Under each motor of a drone hangs a 30 g speed controller, 66 × 24 × 10 mm. It needs a flat guard beneath it that also presses it up against a foam block. With the rotor axis as datum and x outward, four M2.5 screws stand at x = ±20, y = ±17. Plain sleeves, 4 mm across, end level with the controller's underside and set the guard's height.

The controller covers x = -54 to 12 and warms up in flight, so air must reach it. A lamp board, 6 × 14 mm with copper on its back, is bonded underneath at x = 12, inside a lens 12 mm long in x and 20 mm wide. Its lead comes round the outer end at x = 26.

The load is small: the controller's weight and the push of foam squeezed by 1 mm. Expect knocks from grass and gravel. Make 1,800 a year.

The guard carries little but touches live parts: a controller above and a copper-backed lamp board below. An insulating sheet is the simple answer, so I take 1.5 mm phenolic laminate, drilled and routed. It needs no mould and no coating.

The outline is 47 × 41 mm with 3.5 mm corners. That leaves 2.1 mm of sheet outside each 2.7 mm screw hole, and the outer end stops at x = 23.5, so the lamp's lead can pass round it.

A window, 18 × 24 mm, runs from x = -18 to 0 and opens the controller's underside to the air. It ends 6 mm short of the lens, which keeps a full seat for the bond. Its corners have a 4 mm radius, so a stout cutter can run round them.

The plate is flat on both faces. The sleeves set the foam's squeeze, so no step is needed.

CAD program (CadQuery, mm):

```python
"""Guard plate."""

import cadquery as cq

CLEAR = {2.2: 2.4, 2.5: 2.7, 3: 3.2}
THIN_T = 1.5
MOUNT_BOLTS = (40, 34)
TIP_PLATE, TIP_CORNER = (47, 41), 3.5
GUARD_WINDOW = (-9, 18, 24)                     # place, length, width


x, length, width = GUARD_WINDOW
window = (
    cq.Workplane("XY")
    .center(x, 0)
    .rect(length, width)
    .extrude(THIN_T)
    .edges("|Z")
    .fillet(4)
)

result = (
    cq.Workplane("XY")
    .rect(*TIP_PLATE)
    .extrude(THIN_T)
    .edges("|Z")
    .fillet(TIP_CORNER)
    .cut(window)
    .pushPoints([(i * MOUNT_BOLTS[0] / 2, j * MOUNT_BOLTS[1] / 2) for i in (-1, 1) for j in (-1, 1)])
    .circle(CLEAR[2.5] / 2)
    .cutThruAll()
)
```
